This ring joins the outer race of a 50.8 x 63.5 x 6.35 bearing to the plastic floor of a robot arm's turning body, which rests on top of the race. Take the bearing's lower face as zero. The floor meets bearing and ring at 6.35, in a 76.3 recess, and four M3 screws come down through it on a 70 mm circle, reaching 6 mm below that face. Underneath, the ring turns in a fixed groove of 77 diameter whose floor is at -1.5. The inner race, up to 56.9 diameter, stands still. When the arm reaches out, the body tries to tip off the bearing with 2 N m. Yearly need: 50.

Weight goes from the floor straight into the race, so this part's real work is to stop the body from lifting. A 1 mm lip under the race does that. It reaches 2 mm inward, to 59.5 diameter, and so stays off the inner race, and it runs 0.5 above the groove's floor.

I turn it from 6061 tube, which keeps the thin race round and takes threads directly. The bore is 63.48, a light press. The outside is 76, which leaves 1.5 mm of metal outside the M3 threads and slips into the recess. The threads go right through, so the screws' 6 mm all engage. If the body tips about one edge, the screw opposite takes about 2 / 0.07 = 29 N. The upper edges are broken by 0.3 so the race starts square.

The part in build123d (millimetres):

```python
"""Bearing cup. Holds the waist bearing's outer ring against the turret's floor; z = 0 is the face of its lip."""

import math
from build123d import *

M3 = 3
WAIST_BEARING = (50.8, 63.5, 6.35, 56.9)  # KA020XP0, four-point contact: takes weight, belt pull and tilting moment
WAIST_BORE, WAIST_D, WAIST_W, _ = WAIST_BEARING
METAL_PRESS = 0.02
BEARING_LIP, LIP_W, RING_EDGE = 1, 2, 0.3
CUP_D = 76
RING_PCD = 70


def polar(r, angle, start=(0, 0)):
    return start[0] + r * math.cos(math.radians(angle)), start[1] + r * math.sin(math.radians(angle))


RING_SCREWS = [polar(RING_PCD / 2, a) for a in (0, 90, 180, 270)]


def turned(*points):
    """A half section (radius, z), to be revolved about Z."""
    with BuildSketch(Plane.XZ) as half:
        Polygon(*points, align=None)
    return half.sketch


r, outer, lip, c = (WAIST_D - METAL_PRESS) / 2, CUP_D / 2, WAIST_D / 2 - LIP_W, RING_EDGE
with BuildPart() as cup:
    revolve(turned((lip, -BEARING_LIP), (outer, -BEARING_LIP), (outer, WAIST_W - c), (outer - c, WAIST_W), (r + c, WAIST_W), (r, WAIST_W - c),
                   (r, 0), (lip, 0)), Axis.Z)
    with Locations(*[(x, y, WAIST_W) for x, y in RING_SCREWS]):
        Hole(M3 / 2)

result = cup.part
```
